A reducer with a hollow shaft is slid onto the end of a drive axle and must not creep off. This part goes between the retaining bolt and the hollow shaft.

- Datum: the hollow shaft's end face. It is 85 mm across, with a 60 mm bore whose mouth is chamfered to 64 mm.
- The axle ends 13 mm inside, and is tapped M16, 36 mm deep.
- The bolt is an M16 x 50 with a hexagon head, tightened to 40 N m. That gives about 12.5 kN.
- Torque passes through a key, not through this part.
- It turns with the shaft at 17 rpm, and may not stand out past the shaft's 85 mm.
- Free length beyond the face: 40 mm.
- Yearly number: 240.

The part is a thick washer that bridges a 64 mm hole, so bending decides it. Half the bolt's force, 6.25 kN, acts about 15.4 mm from its reaction on the shaft's face, which gives some 96,000 N mm across a diameter. At 8 mm thickness the section of 60.5 x 8 mm sees about 150 MPa. At 5 mm it would be about 380 MPa, above the roughly 340 MPa at which C45 yields.

It is turned from C45 bar and blackened. The outside is 78 mm, inside the shaft's 85 mm. With 1 mm chamfers it bears on a ring from 64 to 76 mm, about 1320 mm2, at under 10 MPa.

The 17.5 mm hole clears the M16 bolt. After 8 mm of washer and the 13 mm gap, 29 mm of the bolt is left for the thread, and the 36 mm hole holds that without bottoming. Both faces are alike, so it fits either way round.

CAD program (CadQuery, mm):

```python
"""End washer."""

import cadquery as cq

CLEAR = {3: 3.2, 4: 4.5, 5: 5.5, 6: 6.6, 8: 9, 10: 11, 12: 13.5, 16: 17.5, 20: 22}  # clearance holes by thread
LEAD_IN = 1
END_WASHER_D, END_WASHER_T = 78, 8  # its bolt only retains the reducer, and is tightened to 40 N m with thread locker
outside = END_WASHER_D
bore = CLEAR[16]
length = END_WASHER_T
edge = LEAD_IN

result = cq.Workplane("XY").circle(outside / 2).circle(bore / 2).extrude(length)
if edge:
    result = result.edges("%CIRCLE").chamfer(edge)
```
